This wheel takes the drive of a servo's third mesh, 0.8 N m at stall and up to 154 rpm, in grease. Its driver is a tempered steel pinion 13.6 mm away, with 11 teeth of module 0.5 and 20°, shifted by +0.5, and the ratio is to be 3.91:1. It sits on a knurled spigot 6.03 mm across and 3.5 mm long; the output shaft, 10.8 mm across, passes 16.7 mm from its axis, and another wheel turns 0.3 mm below the spigot's foot. 15,000 a year.

11 × 3.91 gives 43 teeth. With the pinion's shift of +0.5, a shift of -0.3 brings the centres to 13.6 mm. It also keeps the tips down to 22.2 mm, so the wheel clears the output shaft by 16.7 - 11.1 - 5.4 = 0.2 mm.

The face uses the spigot's full 3.5 mm. The teeth carry 0.8 N m / 10.75 mm = 74 N at stall. Against so small a pinion I estimate a flank pressure of about 1,000 MPa, which brass wouldn't stand. So it is 42CrMo4, like for like with its driver.

The bar is bought quenched and tempered. The wheel can then be turned, reamed and hobbed to size, with no heat treatment afterwards to distort it. It is a plain disc with a 6 mm bore and small chamfers.

The model, in build123d:

```python
"""Third wheel, drawn upside down: the bore's chamfered end, on top here, goes onto the spigot first and down to its foot."""

import math
from build123d import *

PRESSURE_ANGLE = 20
MOST_TIP_SHIFT = 0.45  # tips are turned no higher, so that they keep their land
THIRD_WHEEL = (0.5, 43, -0.3, 0.04)
THIRD_FACE = 3.5
THIRD_SPIGOT_D = 6
GEAR_CHAMFER = 0.15


def tan(degrees):
    return math.tan(math.radians(degrees))


def turned(*corners):
    """A half section through (diameter, height) corners, to revolve about z."""
    with BuildSketch(Plane.XZ) as section:
        with BuildLine():
            Polyline(*[(d / 2, z) for d, z in corners], close=True)
        make_face()
    return section.sketch


def tip_d(gear):
    module, count, shift, _ = gear
    return module * (count + 2 + 2 * min(shift, MOST_TIP_SHIFT))


def tooth_gaps(gear):
    """The gaps of an involute spur gear that has a tooth on +x."""
    module, count, shift, backlash = gear
    pitch = module * count / 2
    base = pitch * math.cos(math.radians(PRESSURE_ANGLE))
    root, past_tip = pitch - module * (1.25 - shift), tip_d(gear) / 2 + 0.1 * module

    def involute(r):
        angle = math.acos(min(base / r, 1))
        return math.tan(angle) - angle

    def point(r, side):
        half_tooth = (module * (math.pi / 2 + 2 * shift * tan(PRESSURE_ANGLE)) - backlash) / (2 * pitch) + involute(pitch) - involute(r)
        angle = side * (math.pi / count - half_tooth)
        return r * math.cos(angle), r * math.sin(angle)

    start = max(base, root)
    flank = [start + (past_tip - start) * (k / 4) ** 1.5 for k in range(5)]
    with BuildSketch() as gap:
        with BuildLine():
            for side in (-1, 1):
                Spline(*[point(r, side) for r in flank])
                if root < base:
                    Line(point(root, side), point(base, side))
            for r in (root, past_tip):
                ThreePointArc(point(r, -1), (r, 0), point(r, 1))
        make_face()
    with BuildSketch() as gaps:
        with PolarLocations(0, count, start_angle=180 / count):
            add(gap.sketch)
    return gaps.sketch


gear = THIRD_WHEEL
face = THIRD_FACE
bore = THIRD_SPIGOT_D

tip, c = tip_d(gear), GEAR_CHAMFER
with BuildPart() as part:
    revolve(turned((bore, 0), (tip - 2 * c, 0), (tip, c), (tip, face - c), (tip - 2 * c, face), (bore + 2 * c, face), (bore, face - c)), Axis.Z)
    extrude(tooth_gaps(gear), face, mode=Mode.SUBTRACT)

result = part.part
```
